Design the rear wall of a small tea box, which carries the hinges of the lid. The datum is the middle of its lower edge, which rests on a 3 mm floor with openings of 12.25 x 5.25 mm at x = ±70 mm. Side walls 5 mm thick meet it with their outer faces at x = ±125. Each has an end tab 11 mm high and 5 mm long, centred 19 mm up, which must end flush with the outer face. The top edge is 38 mm up. Two butt hinges 25 mm long are centred at x = ±70, with pins 38.25 mm up in the plane of the outer face and knuckles 2.8 mm across. Their leaves reach 15 mm down from the pin. Each has two 2 mm screws, 7 mm below the pin and 8 mm either side of the hinge's middle, that go 4.2 mm into the wall. The open lid can pull the two pins rearwards with 87 N in all. No screw point may show inside. Faces and edges are to look like dark wood. Dry rooms; 2,000 a year.

The screws settle the thickness. At 5 mm, the wall covers their points with 0.8 mm of board and matches the side walls' tabs. It is laser-cut from MDF with wood decor on both faces, which leaves the edges dark.

- **Ends:** the strip is 255 mm long, 2.5 mm past each side wall, so the 5.25 x 11.25 mm corner slots stay closed behind a 2.4 mm web.
- **Hinge notches:** the knuckles dip 1.15 mm below the top edge. Notches 27 mm long and 1.5 mm deep clear them.
- **Pilots:** four blind holes, 1.4 mm across and 3.8 mm deep, are drilled in a jig, since the laser only cuts through. Each screw is pulled with 87 x 15 / 8 / 4 = 41 N. The estimated hold is 85 N, still to be tested.
- **Feet:** two tabs, 12 mm wide and 2.8 mm long, stay inside the floor.

CAD program (CadQuery, mm):

```python
"""Back wall."""

from math import radians, tan
import cadquery as cq

LENGTH = 250
WALL = 5
BASE_H = 38
PROUD, WALL_R = 2.5, 2.5            # the long walls' rounded ends stand past the sides and close the corner slots
BASE_TAB = 11
FOOT, FOOT_H = 12, 2.8              # tabs into the panels, short enough for thin board
LONG_PITCH = 140
PLAY = 0.25                         # glue room round a tab
PILOT_D, PILOT_DEPTH, DRILL_POINT = 1.4, 3.8, 118
GAP = 0.5                           # between lid and base at the hinge line
HINGE_X = 70
LEAF_PITCH = 16
LEAF_HOLE_AT = 7
RELIEF_L, RELIEF_H = 27, 1.5        # notches for the knuckles
HINGE_SCREWS = [x + s * LEAF_PITCH / 2 for x in (-HINGE_X, HINGE_X) for s in (-1, 1)]


def hinge_pilots(height):
    return [(x, height + GAP / 2 - LEAF_HOLE_AT) for x in HINGE_SCREWS]


def feet(pitch):
    return cq.Workplane("XY").rarray(pitch, 1, 2, 1).rect(FOOT, 2 * FOOT_H).extrude(WALL)


def slotted_strip(height, tab):
    slots = (
        cq.Workplane("XY", origin=(0, height / 2, 0))
        .rarray(LENGTH - WALL, 1, 2, 1)
        .rect(WALL + PLAY, tab + PLAY)
        .extrude(WALL)
    )
    return (
        cq.Workplane("XY")
        .box(LENGTH + 2 * PROUD, height, WALL, centered=(True, False, False))
        .edges("|Z")
        .fillet(WALL_R)
        .cut(slots)
    )


pilots = hinge_pilots(BASE_H)

reliefs = (
    cq.Workplane("XY")
    .pushPoints([(-HINGE_X, BASE_H), (HINGE_X, BASE_H)])
    .rect(RELIEF_L, 2 * RELIEF_H)
    .extrude(WALL)
)

point = PILOT_D / 2 / tan(radians(DRILL_POINT / 2))
drill = (
    cq.Workplane("XZ")
    .polyline([
        (0, WALL - PILOT_DEPTH - point),
        (PILOT_D / 2, WALL - PILOT_DEPTH),
        (PILOT_D / 2, WALL),
        (0, WALL),
    ])
    .close()
    .revolve(360, (0, 0), (0, 1))
)

wall = slotted_strip(BASE_H, BASE_TAB).union(feet(LONG_PITCH)).cut(reliefs)
for x, y in pilots:
    wall = wall.cut(drill.translate((x, y, 0)))

result = wall
```
